Front housing of a robot's wrist. It holds the last reducer and the bearings of its drive shaft. Zero is the wrist's flat front face; plus is toward the tool.
- Wrist: front face 112 × 90 mm with two flat sides, 56 mm bore 4.5 mm deep, then a 32 mm hole; twelve M4 threads on a 78 mm circle, and inside them an O-ring on a 65 mm circle. It swings between the forearm's two cheeks, 117 mm apart.
- Two bearings 12 × 24 × 6 mm, at −34 to −28 and −4 to +2 mm, put in from the front, then a 0.5 mm shim and a 24 mm circlip. A gear turns behind −37 mm.
- Reducer: flange 90 mm across, back face at +20 mm, twelve holes on the same circle for long M4 screws into the wrist. Its 66 mm body stands 3 mm further back. The flange is bedded in sealant.
- A nose ring seats at +38 mm on sixteen M3, on a 103 mm circle.

It passes 73 N m of torque and up to 500 N at a tool face 68 mm ahead. It meets grinding dust and hosing down, IP65. 300 a year.

Reducer, bearings and wrist must share one axis, and every one of those seats is round. So I turn the housing from 6061 bar and finish the reducer seat and the bearing bore in one clamping. Only the screw holes need the mill.

A flange 112 mm across continues the wrist's outline above and below. At the flat sides it stands out 11 mm, and clears each cheek by 2.5 mm. The reducer sits 18 mm deep in it, with an 11 mm rim that has room for the M3 threads. The long M4 screws clamp reducer and housing to the wrist together, through 20 mm of solid metal.

Behind the flange, a 56 mm pilot and a 30 mm stem reach into the wrist. The stem has a 3 mm wall round the 24.02 mm bearing bore and ends in a lip of 20 mm bore, which stops the inner bearing and stays 1 mm off the gear. A groove of 25.2 mm takes the circlip. The flat rear face closes on the wrist's O-ring.

CAD program (FreeCAD, mm):

```python
"""J6 housing. z counts toward the tool from the wrist's centre, 62 mm behind the wrist's front face."""

import math
import FreeCAD as App
import Part
from FreeCAD import Vector


def polar(radius, angle):
    return radius * math.cos(math.radians(angle)), radius * math.sin(math.radians(angle))


def circle_of(diameter, count, start=0):
    return [polar(diameter / 2, start + 360 * k / count) for k in range(count)]


def spun(profile):
    """A profile of corners (radius, z), revolved about z."""
    points = [Vector(r, 0, z) for r, z in profile]
    face = Part.Face(Part.makePolygon(points + points[:1]))
    return face.revolve(Vector(0, 0, 0), Vector(0, 0, 1), 360)


PITCH = {3: 0.5, 4: 0.7, 5: 0.8, 6: 1, 8: 1.25, 10: 1.5, 12: 1.75}
TAP_DRILL = {3: 2.5, 4: 3.3, 5: 4.2, 6: 5, 8: 6.8, 10: 8.5, 12: 10.2}
CLEAR = {3: 3.4, 4: 4.5, 5: 5.5, 6: 6.6, 8: 9, 10: 11, 12: 13.5, 16: 18}
POINT, LEAD_IN = 140, 0.5  # drill point angle; chamfer of seats


def tap_drill(d, floor):
    """Diameter and floor of the hole that is drilled for a thread."""
    return TAP_DRILL[d], floor - 2 * PITCH[d]


def point_of(d):
    return d / 2 / math.tan(math.radians(POINT / 2))


def tapped(d, top, floor):
    core, core_floor = tap_drill(d, floor)
    return spun([(0, top), (d / 2, top), (d / 2, floor), (core / 2, floor), (core / 2, core_floor), (0, core_floor - point_of(core))])


FIT = 0.04  # a located spigot or shaft is this much under its bore
SLIDE = 0.02
# strain wave reducer, size 20
UNIT_OD = 90
UNIT_BODY = 66
UNIT_PCD = 78
UNIT_COUNT = 12
UNIT_SCREW = 4
MITRE_BACK = 25
BEARING_6901 = (12, 24, 6)
BEARING_SHIM = (17, 24, 0.5)
CIRCLIP_GROOVE = (25.2, 1.3)
WRIST_RADIUS = 56
WRIST_FRONT = 62
J6_SEAT = 82
J6_HOUSING_END = 100
J6_PILOT = 56
MITRE_BEARING = MITRE_BACK + 3
OUTER_BEARING = 58
BEARING_SEAT = (BEARING_6901[1] + SLIDE) / 2
BEARING_WIDE = BEARING_6901[2]
CIRCLIP_AT = OUTER_BEARING + BEARING_WIDE + BEARING_SHIM[2]
CIRCLIP_SEAT = (CIRCLIP_GROOVE[0], CIRCLIP_AT, CIRCLIP_AT + CIRCLIP_GROOVE[1])  # diameter, from, to
LIP = [(BEARING_SEAT, MITRE_BEARING), (10, MITRE_BEARING), (10, MITRE_BEARING - 2)]
NOSE_SCREWS = circle_of(103, 16, 11.25)
J6_HOUSING_PROFILE = [
    *LIP,
    (12.5, MITRE_BEARING - 2),
    (15, MITRE_BEARING + 0.5),
    (15, WRIST_FRONT - 4),
    (J6_PILOT / 2 - 0.5, WRIST_FRONT - 4),
    ((J6_PILOT - FIT) / 2, WRIST_FRONT - 3.5),
    ((J6_PILOT - FIT) / 2, WRIST_FRONT),
    (WRIST_RADIUS - 1, WRIST_FRONT),
    (WRIST_RADIUS, WRIST_FRONT + 1),
    (WRIST_RADIUS, J6_HOUSING_END - 0.5),
    (WRIST_RADIUS - 0.5, J6_HOUSING_END),
    (UNIT_OD / 2 + LEAD_IN, J6_HOUSING_END),
    (UNIT_OD / 2, J6_HOUSING_END - LEAD_IN),
    (UNIT_OD / 2, J6_SEAT),
    (UNIT_BODY / 2 + 0.5, J6_SEAT),
    (UNIT_BODY / 2 + 0.5, J6_SEAT - 4),
    (BEARING_SEAT + LEAD_IN, J6_SEAT - 4),
    (BEARING_SEAT, J6_SEAT - 4.5),
]

# unit screws
floor = WRIST_FRONT - 1
cuts = [Part.makeCylinder(CLEAR[UNIT_SCREW] / 2, J6_SEAT + 0.5 - floor, Vector(x, y, floor))
        for x, y in circle_of(UNIT_PCD, UNIT_COUNT, 180 / UNIT_COUNT)]

# nose ring screws
hole = tapped(3, J6_HOUSING_END + 0.5, J6_HOUSING_END - 8)
cuts += [hole.translated(Vector(x, y, 0)) for x, y in NOSE_SCREWS]

d, z0, z1 = CIRCLIP_SEAT
cuts.append(Part.makeCylinder(d / 2, z1 - z0, Vector(0, 0, z0)))

housing = spun(J6_HOUSING_PROFILE).cut(cuts)

result = housing.removeSplitter()
Part.show(result)
```
